- Connects a rotor arm's carbon tube to the block that carries the motor.
- Datum: the motor's axis; distances run inward along the arm.
- The tube is 90 mm outside and 86 mm inside. It ends at 112 mm.
- The motor block's flat face is at 70 mm. It has a 50 mm centring bore, 10 mm deep, and four 6.6 mm holes at ±16 mm across and ±28 mm up and down.
- A clamp grips the tube's end from outside. Clamp and tube have a 5.5 mm hole on each side, at 150 mm.
- Two 7 mm power leads and a 5 mm signal cable pass through, one above another, 11 mm apart.
- Loads: 1,210 N of thrust across the arm at the motor's axis, and 90 N m of motor torque about that axis.
- Rain and salt reach the joint. 192 a year.

Every main surface is round about the arm's axis, so I turn the plug from 6061 and drill it in a jig.

A spigot of 85.8 mm enters the tube for 76 mm and leaves 0.2 mm on the diameter for adhesive. At the middle of the joint the thrust's moment is about 182 N m. The motor's torque bends the joint sideways with 90 N m, at right angles to that, which makes √(182² + 90²) = 203 N m. Spread round the bond, that is 203,000 / (π × 43² × 76) = 0.46 MPa. Two M5 threads at 150 mm take screws through clamp and tube, as a second hold.

A 90 mm shoulder stops against the tube's end. From there an 82 mm neck runs out to the motor block. A 4 mm pilot centres the block, and four M6 threads pass through an 18 mm thick end wall.

The wall has a 44 mm bore for the cables, chamfered at its outer end. Behind it the plug is hollowed to 76 mm, and further in to 80.8 mm, to save mass. The cable bore's inner edge is rounded to 1 mm, because the power leads can sag onto it and would chafe on a sharp one.

In salt water the carbon would corrode a bare plug. Adhesive alone, though spread on the shoulder too, won't separate them: the shoulder presses it out against the tube's end, where the rain gets in, and the steel screws link carbon and aluminium anyway. So the plug is anodised all over, 15 µm thick, before it is bonded, and the two M5 screws are set in sealant, under their heads too. The coat is left unsealed, so that the adhesive grips its pores; once the joint has cured, the neck and the seam at the tube's end are lacquered. Anodising adds about 0.015 mm to the pilot's diameter, which its 0.04 mm of play in the block takes up.

CAD program (CadQuery, mm):

```python
"""Tip plug. Anodised all over, then bonded into the tube; its neck carries the motor block. z runs outward along the arm from the motor's axis, so distances inward are negative here; x points down."""

import cadquery as cq

SIDES = (1, -1)

BOND = 0.2  # on the diameter of a bonded tube joint
TUBE_D = 90
TUBE_WALL = 2
NECK_END = 112
TIP_PIN_X = 150
PIN_BAND_D = 76
POD_IN = 70
NECK_D, PLUG_PILOT, PLUG_BORE, PLUG_FACE = 82, 50, 44, 18
PLUG_SCREWS = [(y * 16, z * 28) for y in SIDES for z in SIDES]
CLAMP_L = 76

INSERT_D = TUBE_D - 2 * TUBE_WALL - BOND
PLUG_END = -NECK_END - CLAMP_L

plug = (
    cq.Workplane("XZ")
    .moveTo((INSERT_D - 5) / 2, PLUG_END)
    .lineTo((INSERT_D - 2) / 2, PLUG_END)
    .lineTo(INSERT_D / 2, PLUG_END + 1)
    .lineTo(INSERT_D / 2, -NECK_END)
    .lineTo(TUBE_D / 2, -NECK_END)
    .lineTo(TUBE_D / 2, 3 - NECK_END)
    .lineTo(NECK_D / 2, 7 - NECK_END)
    .lineTo(NECK_D / 2, -POD_IN)
    .lineTo((PLUG_PILOT - 0.04) / 2, -POD_IN)
    .lineTo((PLUG_PILOT - 0.04) / 2, 3.5 - POD_IN)
    .lineTo((PLUG_PILOT - 1.04) / 2, 4 - POD_IN)
    .lineTo((PLUG_BORE + 1) / 2, 4 - POD_IN)
    .lineTo(PLUG_BORE / 2, 3.5 - POD_IN)
    .lineTo(PLUG_BORE / 2, -POD_IN - PLUG_FACE + 1)
    .tangentArcPoint((1, -1))  # the cable bore's inner edge is rounded, so the leads don't chafe
    .lineTo(PIN_BAND_D / 2, -POD_IN - PLUG_FACE)
    .lineTo(PIN_BAND_D / 2, -TIP_PIN_X - 10)
    .lineTo((INSERT_D - 5) / 2, -TIP_PIN_X - 14)
    .close()
    .revolve(360, (0, 0, 0), (0, 1, 0))
)

screw_holes = (
    cq.Workplane("XY", origin=(0, 0, -POD_IN))
    .pushPoints([(-z, y) for y, z in PLUG_SCREWS])
    .circle(6 / 2)
    .extrude(-PLUG_FACE)
)
pin_holes = cq.Workplane("XZ", origin=(0, TUBE_D / 2, -TIP_PIN_X)).circle(5 / 2).extrude(TUBE_D)

result = plug.cut(screw_holes).cut(pin_holes)
```
